A swinging track unit on a field robot is bolted to a ring of fixed spacers. Design the spacer; 96 are needed a year.

Datum: outer face of the carrying disc.
- The disc is 8 mm thick, with M6 threads right through it on a 118 mm radius.
- A side plate 15 mm thick lies on the disc. At some places the spacer passes through a 13 mm hole in it.
- The track unit's flange bears on the spacer's end, 20 mm from the datum. An M6 screw comes through the flange and reaches 10 mm past its inner face. It is undone whenever the unit is turned.
- Load: up to 270 N sideways at the flange, and about 600 N of pull when the track steers.
- The spacer must stay in the disc when that screw is undone, and be replaceable with a spanner.
- Outdoors, with mud and spray residues.

The end faces do the locating, so this is a turned piece with a broad shoulder and a short threaded tail. Stainless 303 turns well and does not rust into the disc.

The body is 12 mm across, the most that passes a 13 mm hole with some room, and 20 mm long. The M6 tail is as long as the disc is thick. A 4.6 mm neck under the shoulder lets the thread run out, so the shoulder seats fully.

Held at both ends, the stud sees 270 × 20 / 2 = 2,700 Nmm at its root. About 1.45 kN on the shoulder keeps it closed against that, and the 0.6 kN of pull comes on top. Tightening to 2.05 kN stresses the neck at 2,050 / 16.6 = 123 MPa.

Undoing the screw in the outer end also turns the stud outward, and so light a preload may not hold it. The tail therefore goes into the disc with medium-strength threadlocker, which a spanner can still break loose.

The outer end is tapped M6, 12 mm deep, for 10 mm of screw. Two flats 10 mm apart take a spanner. They are 4 mm high, because only 5 mm of the stud stands clear of the side plate.

The part in OpenSCAD (millimetres):

```openscad
// Index stud.

$fn = 96;

PITCH = 1.0;      // M6
TAP_DRILL = 5.0;  // M6
DISC_T = 8;
STUD_D = 12;
STUD_L = 20;

STUD_TAIL = DISC_T;
STUD_THREAD = 12;
STUD_FLATS = [10, 4];  // across flats, height

TAIL_R = 3;
TAIL_CHAMFER = 0.7;
NECK_R = 2.3;
NECK_L = 1.6;
STUD_CHAMFER = 0.3;
eps = 0.3;

// A hole down from the origin, open at the top.
module drill(d, depth) {
    translate([0, 0, -depth])
        cylinder(d = d, h = depth + eps);
}

// A blind thread, with the drilled run-out under it.
module tap(m, depth) {
    drill(m, depth);
    drill(TAP_DRILL, depth + 2 * PITCH);
}

// The face to revolve about Z: [radius, z]
module half_section() {
    polygon([
        [0, -STUD_TAIL],
        [TAIL_R - TAIL_CHAMFER, -STUD_TAIL],
        [TAIL_R, -STUD_TAIL + TAIL_CHAMFER],
        [TAIL_R, -NECK_L],
        [NECK_R, -NECK_L],
        [NECK_R, 0],
        [STUD_D / 2, 0],
        [STUD_D / 2, STUD_L - STUD_CHAMFER],
        [STUD_D / 2 - STUD_CHAMFER, STUD_L],
        [0, STUD_L]
    ]);
}

module stud() {
    difference() {
        rotate_extrude() half_section();

        translate([0, 0, STUD_L]) tap(6, STUD_THREAD);

        for (side = [1, -1])
            translate([side * (STUD_FLATS[0] + STUD_D) / 2, 0,
                       STUD_L - STUD_FLATS[1] / 2 + eps / 2])
                cube([STUD_D, STUD_D + 2 * eps, STUD_FLATS[1] + eps], center = true);
    }
}

stud();
```
